This gear passes drive from a toy robot's torso down to a wheel. Each robot has two, so 200,000 are made a year.

Distances run outward from the seat at the foot of its post.
- Post: 5 mm across at its tip and 5.18 at its foot, 8.6 long, closed by a screw with a 7 mm flange and a head 1.9 high. The frame leaves a recess 8.6 across round the post, up to 4.4.
- Upper gear: 28 teeth, module 1.125, at 31.5 mm centres. Lower gear: 18 teeth, at 25.9 mm centres. Both have their teeth at 6.1 to 11.3.
- The upper gear has a drum 31.6 across behind its teeth, up to 6.1.
- The wheel's inner face is at 12.4 and overlaps the idler in plan.
- Ratio between upper gear and idler: 1:1. Tooth force: up to 15 N at each mesh, both pushing the same way on the post.
- It is open to dust and fingers.

The 1:1 ratio makes this a 28-tooth gear with a tip radius of 16.9 mm. Together with the drum's 15.8 that exceeds the 31.5 mm centres, so the teeth can't reach in behind the upper gear's face. They run from 6.8 to 10.6, which leaves 0.7 mm to the drum and 1.8 to the wheel.

The two meshes load the post with 30 N at 8.7 mm, right at its outer end. A short hub would tilt there, so the hub runs back into the frame's recess and is 8.2 mm long. Its bore follows the post's taper, from 5.2 at the outer end to 5.37 at the inner, with 0.2 mm of play all along. It is moulded in acetal, which needs no separate bush.

The outer face is sunk to a web 1.6 mm thick. The screw's flange and head lie inside that dish and stay clear of the wheel. A low ring, 1 mm high, stands on the inner face.

The model, in build123d:

```python
"""Idler. Its teeth are narrower than the upper gear's, to clear that gear's drum and the wheel; its long hub keeps it from wobbling.

u, v and w are x, y and z. w is the mould's pull and runs outward from the robot's middle; the seat at the foot of the post lies at w = 34.6.
"""

import math
from build123d import *

DRAFT = 0.6
FIT = 0.1  # between pieces that lie against each other
RUN = 0.2  # on the diameter of a running fit
LEAD_IN = 0.3
COARSE = 1.125
SIDE_TEETH = 28
GEAR_X = 40.7
GEAR_FACE = 5.2
IDLER_X = (41.4, 45.2)
IDLER_HUB = (34.8, 43)
IDLER_POST = 5
IDLER_RING = (22.6, 25.4, 1)  # on its inner face: bore, outside, height


def polar(r, angle, about=(0, 0)):
    return about[0] + r * math.cos(math.radians(angle)), about[1] + r * math.sin(math.radians(angle))


def polygon(points):
    return Face(Wire.make_polygon([tuple(p) for p in points]))


def turned(profile, at=(0, 0)):
    """A profile of (radius, w) turned about the pull."""
    return Pos(*at) * Solid.revolve(Plane.XZ * (profile if isinstance(profile, Face) else polygon(profile)), 360, Axis.Z)


def taper(length):
    return abs(length) * math.tan(math.radians(DRAFT))


def pins(spots, d, root, tip):
    """Bosses, or the pins that core holes: d across at the tip and wider toward the root."""
    return [turned([(0, root), (d / 2 + taper(tip - root), root), (d / 2, tip), (0, tip)], at) for at in spots]


def lead_ins(spots, d, mouth, way):
    """Chamfers at the mouths of bores that run that way along the pull."""
    return [turned([(0, mouth - way * FIT), (d / 2 + LEAD_IN + FIT, mouth - way * FIT), (d / 2 - FIT, mouth + way * (LEAD_IN + FIT)), (0, mouth + way * (LEAD_IN + FIT))], at) for at in spots]


def cut(*shapes):
    for shape in shapes:
        add(shape, mode=Mode.SUBTRACT)


def teeth(module, count, shift=0.0):
    """Involute spur teeth of 20 degrees, one of them on +u, each a tenth of the module thin."""
    pressure, pitch = math.radians(20), module * count / 2
    base, tip, root = pitch * math.cos(pressure), pitch + module * (1 + shift - 0.15 * (shift > 0)), pitch - module * (1.25 - shift)
    involute = lambda angle: math.tan(angle) - angle
    half = lambda r: math.degrees((math.pi / 2 + 2 * shift * math.tan(pressure) - 0.1) / count + involute(pressure) - involute(math.acos(min(base / r, 1))))
    low, edges = max(base, root), []
    for at in (360 * k / count for k in range(count)):
        for side in (-1, 1):
            edges.append(Edge.make_three_point_arc(*(polar(r, at + side * half(r)) for r in (low, 0.55 * low + 0.45 * tip, tip))))
            edges += [Edge.make_line(polar(root, at + side * half(low)), polar(low, at + side * half(low)))] if low > root else []
        edges.append(Edge.make_line(polar(tip, at - half(tip)), polar(tip, at + half(tip))))
        edges.append(Edge.make_line(polar(root, at + half(low)), polar(root, at + 360 / count - half(low))))
    return Face(Wire(edges))


GEAR_TO = GEAR_X + GEAR_FACE

with BuildPart() as part:
    extrude(Pos(0, 0, IDLER_X[0]) * teeth(COARSE, SIDE_TEETH), IDLER_X[1] - IDLER_X[0], dir=(0, 0, 1))
    cut(pins([(0, 0)], COARSE * SIDE_TEETH - 6, GEAR_TO, IDLER_HUB[1]))
    bore, outside, height = IDLER_RING
    add(turned([(bore / 2, IDLER_X[0]), (bore / 2 + FIT, IDLER_X[0] - height), (outside / 2 - FIT, IDLER_X[0] - height), (outside / 2, IDLER_X[0])]))
    add(pins([(0, 0)], IDLER_POST + 2.8, IDLER_X[0] + 1, IDLER_HUB[0]))
    cut(pins([(0, 0)], IDLER_POST + RUN, IDLER_HUB[0] - FIT, IDLER_HUB[1]), lead_ins([(0, 0)], IDLER_POST + RUN, IDLER_HUB[0], 1))

result = part.part
```
